A water valve's stem leaves its body through a gland, and we need the piece that closes the gland and steadies the stem there.

Heights are from the gland's floor. The bore is 19 mm up to 12.5 mm, then steps out to 24 mm. The stem is 13.96 mm and turns a quarter turn at a time. Two O-rings, 14 × 3 mm, lie on the floor and need the first 7 mm. A circlip on the stem has its underside at 14.1 mm; it rests on your part and also keeps it from rising.

Should water at 16 bar reach the rings, it pushes them up against the part with about 200 N, even while they seal. The metal can reach 95 °C. The stem's side load here is small. We build 6,000 valves a year.

An acetal moulding suits a slow, lightly loaded bearing that must not scratch the stem, and 6,000 a year is enough for a simple mould.

The spigot is 18.8 mm in diameter and reaches from 7 to 12.5 mm above the floor, which leaves the rings exactly their room. A collar of 23.8 mm, 1.5 mm thick, sits on the step and ends at 14 mm, 0.1 mm below the circlip. It stops the bush from sinking onto the rings and gives the clip a flat seat.

The bore is 14.2 mm: 0.12 mm of play a side, so the bush steadies the stem without gripping it when warm. One side of the collar has a flat 0.6 mm deep. The mould's gate is there, and its remnant stays inside the 24 mm bore.

CAD program (OpenSCAD, mm):

```openscad
// Top bush, drawn upside down: z = 0 is the collar's top face, 14 mm above
// the gland's floor, and z runs down into the gland.

$fn = 96;

GATE_ROOM = 0.6;  // for the vestige of a moulding's gate
STEM_D = 14;
GLAND_D = 19;
TOP_BUSH_L = 7;
COLLAR_T = 1.5;
CLIP_BORE = 24;

collar_d = CLIP_BORE - 0.2;
eps = 0.01;

difference() {
    union() {
        cylinder(d = GLAND_D - 0.2, h = TOP_BUSH_L);
        cylinder(d = collar_d, h = COLLAR_T);
    }

    translate([0, 0, -eps])
        cylinder(d = STEM_D + 0.2, h = TOP_BUSH_L + 2 * eps);

    // a flat on the collar takes the gate
    translate([-collar_d / 2, collar_d / 2 - GATE_ROOM, -eps])
        cube([collar_d, GATE_ROOM + eps, COLLAR_T + 2 * eps]);
}
```
